- Lies between an aluminium profile and the foot of a small gantry, and shields the profile's top from drips.
- Datum: centre of the profile's top, 180 x 90 mm. Two slots run lengthwise at y ±22.5; each has a neck 10 wide and 6 deep.
- The foot spans x -93 to 51, y -37 to 33. Four M6 screws pass from it to nuts in the slots at x -58 and 16, y ±22.5.
- Two 10 mm pins project 9 mm below the foot at x -79 and 37, y 22.5. They must enter the rear slot, which sets the gantry's direction.
- A hand screw, M6 with a 16 mm head, clamps this piece at x 76, y -22.5.
- The gantry weighs about 6.5 kg.
- Wiped with solvent. 120 a year.

This piece is only squeezed between two flat faces, so a plain plate is enough. I laser cut it from 4.76 mm 6061 and anodise it against solvent. There is nothing to mill.

Thickness is limited by the pins. They project 9 mm, so this plate leaves 4.2 mm of them in the slot's 6 mm neck. At 9 mm thick it would keep them out altogether.

The outline is 200 x 94 mm. It overhangs the profile by 2 mm along the sides, 15 mm at the left end and 5 mm at the right, so drips fall clear of the top slots. On the right it runs 44 mm past the foot, which makes room for the hand screw's head.

Five 6.6 mm holes pass the M6 screws. The pin holes are 10.5 mm: the slot must locate the pins, and the plate must not fight it.

The part in OpenSCAD (millimetres):

```openscad
// Table. Its origin is the middle of its underside, at x -5 from the centre of the profile's top.
//
// The constants count from the machine's origin, where the profile (the riser) has its centre at x -67, y 382.

$fn = 96;

RISER_Y = 382;
RISER_W = 90;
SLOT_W = 10;
TABLE_T = 4.76;
TABLE_X = -72;
TABLE_L = 200;
TABLE_W = 94;
STAND_X = -88;
SLOT_Y = [RISER_Y - RISER_W / 4, RISER_Y + RISER_W / 4];
STAND_SCREWS = [for (x = [-37, 37], y = SLOT_Y) [STAND_X + x, y]];
KNOB_AT = [9, SLOT_Y[0]];
STAND_PINS = [for (k = [-1, 1]) [STAND_X + k * 58, SLOT_Y[1]]];  // they stand in the riser's rear slots
CLEARANCE = 6.6;  // M6

module drilled(places, d) {
    for (p = places)
        translate(p) circle(d = d);
}

module pad(length, width, radius) {
    offset(r = radius)
        square([length - 2 * radius, width - 2 * radius], center = true);
}

module table() {
    linear_extrude(TABLE_T)
        difference() {
            pad(TABLE_L, TABLE_W, 2);
            translate([-TABLE_X, -RISER_Y]) {
                drilled(concat(STAND_SCREWS, [KNOB_AT]), CLEARANCE);
                drilled(STAND_PINS, SLOT_W + 0.5);
            }
        }
}

table();
```
